- Closes the top of an upright 45 x 45 mm rail and carries the belt's idler pulley. Heights are from the rail's back.
- Rail end: M5 threads on the middle line at 7 and 30.5 mm; two 6 mm shafts stand 4 mm proud, 16.5 mm either side, 40 mm up.
- Rail flanks: a T-slot along each, 13.5 mm up, with a 5.3 mm mouth, 8.5 mm wide inside and 6.5 mm deep, for M5 slot nuts of 8 x 4 x 14 mm.
- Pulley axis: across the rail, 30.5 mm up and 30 mm beyond the rail's end. The set comes assembled, with 27 mm flanges between two 12 x 28 x 8 mm bearings, and goes in from the side.
- The 15 mm belt passes at 39.8 to 43.4 and 17.6 to 21.2 mm.
- Each side takes a 35.8 mm bearing cover, 3 mm thick, with three M3 on a 36 mm circle, or a motor housing with four M4 on a 32 mm square.
- Two bumpers with 5.2 mm stems, 6 mm long, 16.5 mm either side, 50 mm up.
- An end cover with four M3 on 39 x 48 mm.
- Load: 105 N belt pull in each of the belt's two runs, plus setting tension. 300 a year.

The two bearing seats must line up, so they are bored in one line through a milled 6061-T6 block. The 28 mm bore lets the whole pulley set, with its 27 mm flanges, slide in from the side.

The block is as wide as the rail, 45 mm. A chamber 23 mm wide leaves 11 mm walls, which is exactly the 8 mm bearing plus the 3 mm cover recess. Two windows of 20 x 6 mm let the belt through with at least 1 mm above and below.

The inner wall is 10 mm thick, and the rail's screws seat on it, the lower one at the end of its own deep counterbore. The upper one lies behind the pulley, so the block goes on before the pulley set. Holes of 6.3 mm fit over the shaft ends with room for the extrusion's tolerance.

A height of 54 mm leaves 1.5 mm above the bumper holes. There is also a notch in each flank at the rail end, and a shallow slot round each M4 hole. The notch opens the end of the rail's side slot but is only 6.5 mm long, so 14 mm slot nuts go in before the block.

The model, in FreeCAD:

```python
"""Top block.

x runs across the rail and z up from its back; y runs from the block's outer end to the rail's end, at y = 55.
"""

import FreeCAD as App
import Part
from FreeCAD import Vector

PITCH = {2.5: 0.45, 3: 0.5, 4: 0.7, 5: 0.8}
CLEAR = {2.5: 2.9, 3: 3.4, 4: 4.5, 5: 5.5}
CBORE = {2.5: 5, 3: 6.5, 4: 7.5, 5: 9.5}
CSINK = {d: 2.24 * d for d in PITCH}
LEAD_IN = 0.3
WIDTH = 45
FOOT_SLOT_Z = 13.5
PORT_Z = (7, 30.5)
GUIDE_X = 16.5
GUIDE_Z = 40
BLOCK_L, BLOCK_H = 55, 54
AXIS_Y, AXIS_Z = 25, 30.5
CHAMBER_W, CHAMBER_H, CHAMBER_L, CHAMBER_R = 23, 30, 45, 6.5
WINDOW_W, WINDOW_H, WINDOW_OFF = 20, 6, 11
RECESS_D, RECESS_H = 36, 3
FLANGE_SQUARE, SIDE_THREAD = 32, 9
LID_SCREW_ANGLES = (30, 150, 270)
NUT_NOTCH, NOTCH_R = (6.5, 8.5, 6.5), 1.5
KEYHOLE_L, KEYHOLE_W, KEYHOLE_H = 2.5, 4.5, 1.5
GUIDE_HOLE_D, GUIDE_HOLE_H = 6.3, 5   # room for the extrusion's tolerance
COVER_HOLES, COVER_THREAD = (39, 48), 7
BUMPER_X = 16.5
BUMPER_Z = 50
BUMPER_HOLE_D = 5
BUMPER_HOLE_H = 6.5
BEARING_D = 28
SIDES = (-1, 1)


def corners(w, h, x=0, y=0):
    """The four points of a w x h pattern."""
    return [(x + i * w / 2, y + j * h / 2) for i, j in ((-1, -1), (1, -1), (1, 1), (-1, 1))]


def tapped(points, d, depth):
    """Blind threads, drilled two pitches deeper."""
    tools = []
    for x, y in points:
        drilled = depth + 2 * PITCH[d]
        tools.append(Part.makeCylinder(d / 2, depth, Vector(x, y, -depth)))
        tools.append(Part.makeCylinder((d - PITCH[d]) / 2, drilled, Vector(x, y, -drilled)))
    return tools


def rounded_box(w, h, depth, r, x, y):
    """A pocket with rounded corners, from z = 0 down."""
    box = Part.makeBox(w, h, depth, Vector(x - w / 2, y - h / 2, -depth))
    return box.makeFillet(r, [e for e in box.Edges if e.BoundBox.ZLength > depth / 2])


def slot(length, width, depth, x, y, bottom):
    """A slot along x, its length taken between the end centres."""
    a, r = length / 2, width / 2
    p1, p2 = Vector(x - a, y - r, bottom), Vector(x + a, y - r, bottom)
    p3, p4 = Vector(x + a, y + r, bottom), Vector(x - a, y + r, bottom)
    wire = Part.Wire([
        Part.LineSegment(p1, p2).toShape(),
        Part.Arc(p2, Vector(x + a + r, y, bottom), p3).toShape(),
        Part.LineSegment(p3, p4).toShape(),
        Part.Arc(p4, Vector(x - a - r, y, bottom), p1).toShape(),
    ])
    return Part.Face(wire).extrude(Vector(0, 0, depth))


def end_tools():
    """The cuts along y, drawn on the outer end with the block below it."""
    tools = [rounded_box(CHAMBER_W, CHAMBER_H, CHAMBER_L, CHAMBER_R, 0, AXIS_Z)]
    for s in SIDES:
        tools.append(slot(WINDOW_W - WINDOW_H, WINDOW_H, BLOCK_L - CHAMBER_L,
                          0, AXIS_Z + s * WINDOW_OFF, -BLOCK_L))
    for z in PORT_Z:
        tools.append(Part.makeCylinder(CBORE[5] / 2, CHAMBER_L, Vector(0, z, -CHAMBER_L)))
        tools.append(Part.makeCylinder(CLEAR[5] / 2, BLOCK_L, Vector(0, z, -BLOCK_L)))
    tools += tapped(corners(*COVER_HOLES, 0, BLOCK_H / 2), 3, COVER_THREAD)
    for s in SIDES:
        tools.append(Part.makeCylinder(GUIDE_HOLE_D / 2, GUIDE_HOLE_H,
                                       Vector(s * GUIDE_X, GUIDE_Z, -BLOCK_L)))
        tools.append(Part.makeCylinder(BUMPER_HOLE_D / 2, BUMPER_HOLE_H,
                                       Vector(s * BUMPER_X, BUMPER_Z, -BLOCK_L)))
    return tools


def flank_tools(notch, notch_z, side):
    """The cuts in one flank, drawn round the pulley's axis with the block below."""
    tools = tapped(corners(FLANGE_SQUARE, FLANGE_SQUARE), 4, SIDE_THREAD)

    # lid screws, countersunk on the rim of the recess
    sink = (CSINK[3] - 3) / 2
    screw = tapped([(-RECESS_D / 2, 0)], 3, SIDE_THREAD)
    screw.append(Part.makeCone(3 / 2, CSINK[3] / 2, sink, Vector(-RECESS_D / 2, 0, -sink)))
    for angle in LID_SCREW_ANGLES:
        tools += [s.rotated(Vector(0, 0, 0), Vector(0, 0, 1), angle - 180) for s in screw]
    recess = Part.makeCylinder(RECESS_D / 2, RECESS_H, Vector(0, 0, -RECESS_H))
    tools.append(recess.rotated(Vector(0, 0, 0), Vector(0, 0, 1), LID_SCREW_ANGLES[0]))

    # bearing seat with its lead-in
    tools.append(Part.makeCylinder(BEARING_D / 2, WIDTH / 2 - RECESS_H, Vector(0, 0, -WIDTH / 2)))
    tools.append(Part.makeCone(BEARING_D / 2, BEARING_D / 2 + LEAD_IN, LEAD_IN,
                               Vector(0, 0, -RECESS_H - LEAD_IN)))

    tools.append(rounded_box(2 * notch[0], notch[1], notch[2], NOTCH_R,
                             side * (BLOCK_L - AXIS_Y), notch_z - AXIS_Z))
    for x, y in corners(FLANGE_SQUARE, FLANGE_SQUARE, side * KEYHOLE_L / 2, 0):
        tools.append(slot(KEYHOLE_L, KEYHOLE_W, KEYHOLE_H, x, y, -KEYHOLE_H))
    return tools


# outer end: x stays, y turns to z
outer = App.Placement(Vector(0, 0, 0), App.Rotation(Vector(1, 0, 0), 90))

block = Part.makeBox(WIDTH, BLOCK_L, BLOCK_H, Vector(-WIDTH / 2, 0, 0))
block = block.cut([t.transformed(outer.toMatrix()) for t in end_tools()])
for side in SIDES:
    # flank: y turns to z, and z looks out of the block
    turn = App.Rotation(Vector(0, side, 0), Vector(0, 0, 1), Vector(side, 0, 0), "ZXY")
    flank = App.Placement(Vector(side * WIDTH / 2, AXIS_Y, AXIS_Z), turn)
    tools = flank_tools(NUT_NOTCH, FOOT_SLOT_Z, side)
    block = block.cut([t.transformed(flank.toMatrix()) for t in tools])

result = block.removeSplitter()
Part.show(result)
```
